A spraying drone's four arm tubes are each gripped at two places between two flat centre plates. Design the half clamp; two halves face each other round the tube at each place.

Datum: the tube's axis.
- Tube: 30 mm outside diameter.
- Plates: inner faces 21 mm above and below the axis.
- M3 bolts pass through both plates, 19.5 mm to each side of the axis.
- Grip places: 82 and 137 mm from the craft's centre. A hose seal fills the space from 87.5 to 131.5 mm.
- At the inner place, a 3 x 8 mm pin standing on the lower plate's face must set the tube's reach and roll, through a 3.1 mm hole in the tube.
- Load: 130 N upward on the tube, 650 mm from the centre.
- Outdoors, with spray mist about.
- 4,800 halves a year.

The worst grip is the outer one: 130 × (650 − 82) / 55 = 1.34 kN. On a 30 mm tube and a 7.94 mm thick clamp that is 5.6 MPa, so 6061-T6 plate is ample. The thickness also stays clear of the hose seal, which allows 11 mm.

The profile is flat, so it is laser-cut, then drilled on edge in a jig and anodised. Each half is 48 mm wide and stops 0.5 mm short of the axis. The 1 mm gap between halves lets the bolts squeeze the tube before the halves meet.

The 3.4 mm bolt holes have 2.8 mm of metal toward the tube and the same outside. The crown over the tube is 6 mm thick. A hole reamed to 2.98 mm through it holds the pin by a press fit. Only four halves in a craft carry a pin, but all have the hole, so one part serves every place.

The part in CadQuery (millimetres):

```python
"""Root clamp. A pin in each inner lower half sets its stub's reach and roll."""

import cadquery as cq

CLEAR = {3: 3.4, 4: 4.5, 5: 5.5}

TUBE_D = 30
PLATE_GAP = 42
CLAMP_W, CLAMP_T, CLAMP_GAP, CLAMP_BOLT = 48, 7.94, 1, 19.5
STUB_PIN = (3, 8)


def clamp_plate():
    depth = (PLATE_GAP - CLAMP_GAP) / 2
    tube = cq.Workplane("XY").circle(TUBE_D / 2).extrude(CLAMP_T)
    return (
        cq.Workplane("XY")
        .center(0, CLAMP_GAP / 2 + depth / 2)
        .rect(CLAMP_W, depth)
        .extrude(CLAMP_T)
        .cut(tube)
    )


outer_face = cq.Workplane("ZX", origin=(0, PLATE_GAP / 2, CLAMP_T / 2))

clamp = (
    clamp_plate()
    .copyWorkplane(outer_face)
    .pushPoints([(0, -CLAMP_BOLT), (0, CLAMP_BOLT)])
    .hole(CLEAR[3])
    .copyWorkplane(outer_face)
    .pushPoints([(0, 0)])
    .hole(STUB_PIN[0] - 0.02)
)

result = clamp
```
